A metal bellows keeps a pump's greased bearings apart from its vacuum. This piece joins the bellows' fixed end to an aluminium bulkhead.

Requirements, from the bulkhead face and the shaft axis:
- The bulkhead is machined flat to 116 mm diameter. A hub, 68.9 mm across for its first 9 mm and narrower beyond, centres the piece.
- Six 5.5 mm holes on a 79 mm circle, the first at 30°, take M5 screws from behind; they reach 7 mm past the face.
- A 6.03 mm hole at radius 46, at 0°, sets the angle by a 6 mm pin.
- The 316L bellows ends in a cuff 0.9 mm thick, 126.2 mm inside and 128 outside, to be joined gas-tight.
- Vacuum outside the bellows, air inside; leak below 1e-6 mbar l/s.
- It holds up to 2 Nm of twist.
- The chamber round it is 132 mm wide.
- 3,000 a year.

The joint to the cuff must be gas-tight for life, so it is welded, and the flange takes the bellows' own grade, 316L. Thin plies would burn through against a thick edge. I therefore turn a lip as thick as the cuff, 0.9 mm, standing 2 mm high and 126.2 mm outside, for the cuff to lie round.

At the bulkhead a 2.5 mm O-ring seals. Its groove is in this piece, 106.5 mm inside, 3.3 wide and 1.9 deep, which squeezes the cord by 24% and leaves the casting a plain face. The screws and pin lie inside that ring, on the air side, so their holes can go right through without leaking.

A thickness of 6 mm gives the M5 threads 6 mm of steel. The 69 mm bore has 0.1 mm of play on the hub. The pin is pressed into a 5.97 mm hole, so the angle set at welding is kept in the pump. The outside is 128 mm, flush with the cuff and 2 mm clear of the chamber.

CAD program (build123d, mm):

```python
"""Bellows rear flange."""

from math import cos, radians, sin, tan
from build123d import *

def polar(r, angles):
    return [(r * cos(radians(a)), r * sin(radians(a))) for a in angles]


PIN_PRESS = 0.03
BELLOWS_RING = (105, 2.5, 106.5, 3.3, 1.9)
BELLOWS_OD = 128
BELLOWS_PLY = 0.18
BELLOWS_PLIES = 5
LIP_T, LIP_H = BELLOWS_PLY * BELLOWS_PLIES, 2
LIP_D = BELLOWS_OD - 3 * LIP_T  # each end crest runs out in a cuff, which lies round a lip of its own thickness and is welded to it
REAR_COLLAR_BORE = 69
REAR_COLLAR_D = BELLOWS_OD
REAR_COLLAR_T = 6
REAR_COLLAR_SCREWS = polar(39.5, range(30, 360, 60))
REAR_PIN = (46, 0)
CLOCK_PIN_D = 6


def posts(plane, places, d, height, taper=0, mode=Mode.ADD):
    """Round bosses that rise from the plane."""
    with Locations(*[plane * Pos(*at) for at in places]):
        low = (Align.CENTER, Align.CENTER, Align.MIN)
        if taper:
            Cone(d / 2, d / 2 - height * tan(radians(taper)), height, align=low, mode=mode)
        else:
            Cylinder(d / 2, height, align=low, mode=mode)


def holes(plane, places, d, depth):
    """Holes sunk into the face that the plane lies on."""
    posts(plane.offset(-depth), places, d, depth, mode=Mode.SUBTRACT)


def ring_groove(plane, ring):
    inside, width, depth = ring[2:]
    with BuildSketch(plane) as groove:
        Circle(inside / 2 + width)
        Circle(inside / 2, mode=Mode.SUBTRACT)
    extrude(groove.sketch, -depth, mode=Mode.SUBTRACT)


def top(z):
    return Plane.XY.offset(z)


def under(z):
    """A face that looks down; its y runs the other way."""
    return Plane((0, 0, z), (1, 0, 0), (0, 0, -1))


def tube(bore, d, length, places=(), hole=0):
    with BuildPart() as part:
        posts(Plane.XY, [(0, 0)], d, length)
        holes(top(length), [(0, 0)], bore, length)
        if places:
            holes(top(length), places, hole, length)
    return part.part


def bellows_flange(bore, d, thick, screws, hole, pin_at):
    """Its seal face lies on z = 0."""
    with BuildPart() as part:
        add(tube(bore, d, thick, screws, hole))
        add(tube(LIP_D - LIP_T, LIP_D + LIP_T, thick + LIP_H))
        holes(top(thick), [pin_at], CLOCK_PIN_D - PIN_PRESS, thick)
    return part.part


with BuildPart() as part:
    add(bellows_flange(REAR_COLLAR_BORE, REAR_COLLAR_D, REAR_COLLAR_T, REAR_COLLAR_SCREWS, 5, REAR_PIN))
    ring_groove(under(0), BELLOWS_RING)

result = part.part
```
